A gearmotor's shaft has to drive a plastic double pulley on an outdoor rover, 22 N m at the peak and in both directions. Design the steel-to-plastic link; two a year.

Datum is the gearbox's end face. The shaft is 17 mm in diameter. Its key is 6 mm wide and 28 mm long, stands 2.5 mm above the shaft's surface, and starts 1.4 mm out. The pulley occupies 13.4 to 45.4 mm from the datum. Its outer 6 mm is a solid web, which needs a face to sit on at 39.4 mm and two 1/4-20 screws to hold it there. The tooth roots leave it 64 mm in diameter.

The plastic should not see more than about 5 MPa for long. The pulley comes off for every belt change; your part should stay put on the shaft when it does.

The pressure limit on the plastic decides the shape. A key or pins in the pulley would load small spots, while a hexagon spreads the torque over six flats. At 36 mm across flats and 26 mm of engagement, 22 N m makes about 4 MPa, and the pulley keeps 11 mm of wall at the corners.

The key sees about 47 MPa, so the hub is C45: turned, broached for the key, milled to the hexagon, then blacked. It is 38.5 mm long and stops 0.9 mm short of the gearbox.

The inner 12 mm stays round, 42 mm across. An M6 set screw there presses on the key, so the hub stays on the shaft when the pulley comes off. This collar ends 0.5 mm before the pulley, which therefore seats on the outer face only.

The two 1/4-20 holes lie on a 30 mm circle, under two corners of the hexagon, where at least 1.8 mm of steel remains between thread and flats.

CAD program (CadQuery, mm):

```python
"""Drive hub. z = 0 is its inner end, 0.9 mm out from the gearbox's end face; z points away from the gearbox."""

import math

import cadquery as cq

BIG_D = 6.35
BIG_TAP_DRILL = 5.1
DRIVE_HUB_D, DRIVE_COLLAR_L, DRIVE_HUB_L, DRIVE_HEX, DRIVE_HUB_CHAMFER = 42, 12, 38.5, 36, 0.5
DRIVE_PCD = 30
DRIVE_TAP_DEEP = 15.5
DRIVE_DRILL_DEEP = 19.5
KEY_W = 6
KEYWAY_TO = 11.3
SET_SCREW_D = 6
OUT_D = 17


def hexagon(across_flats):
    """Corners on y."""
    r = across_flats / 2 / math.cos(math.radians(30))
    angles = [math.radians(a) for a in range(30, 390, 60)]
    return [(r * math.cos(a), r * math.sin(a)) for a in angles]


hub = (
    cq.Workplane("XY")
    .circle(DRIVE_HUB_D / 2)
    .circle(OUT_D / 2)
    .extrude(DRIVE_HUB_L)
    .edges("%CIRCLE")
    .chamfer(DRIVE_HUB_CHAMFER)
)

around_hex = (
    cq.Workplane("XY", origin=(0, 0, DRIVE_COLLAR_L))
    .circle(DRIVE_HUB_D)
    .polyline(hexagon(DRIVE_HEX))
    .close()
    .extrude(DRIVE_HUB_L)
)
keyway = cq.Workplane("XY").box(KEYWAY_TO, KEY_W, DRIVE_HUB_L, centered=(False, True, False))
hub = hub.cut(around_hex).cut(keyway)

tapped = [(0, DRIVE_PCD / 2), (0, -DRIVE_PCD / 2)]  # tapped 1/4-20
hub = hub.faces(">Z").workplane(origin=(0, 0, 0)).pushPoints(tapped).hole(BIG_D, DRIVE_TAP_DEEP)
hub = hub.faces(">Z").workplane(origin=(0, 0, 0)).pushPoints(tapped).hole(BIG_TAP_DRILL, DRIVE_DRILL_DEEP)

set_screw = (  # tapped M6 over the key
    cq.Workplane("YZ", origin=(0, 0, DRIVE_COLLAR_L / 2))
    .circle(SET_SCREW_D / 2)
    .extrude(DRIVE_HUB_D)
)

result = hub.cut(set_screw)
```
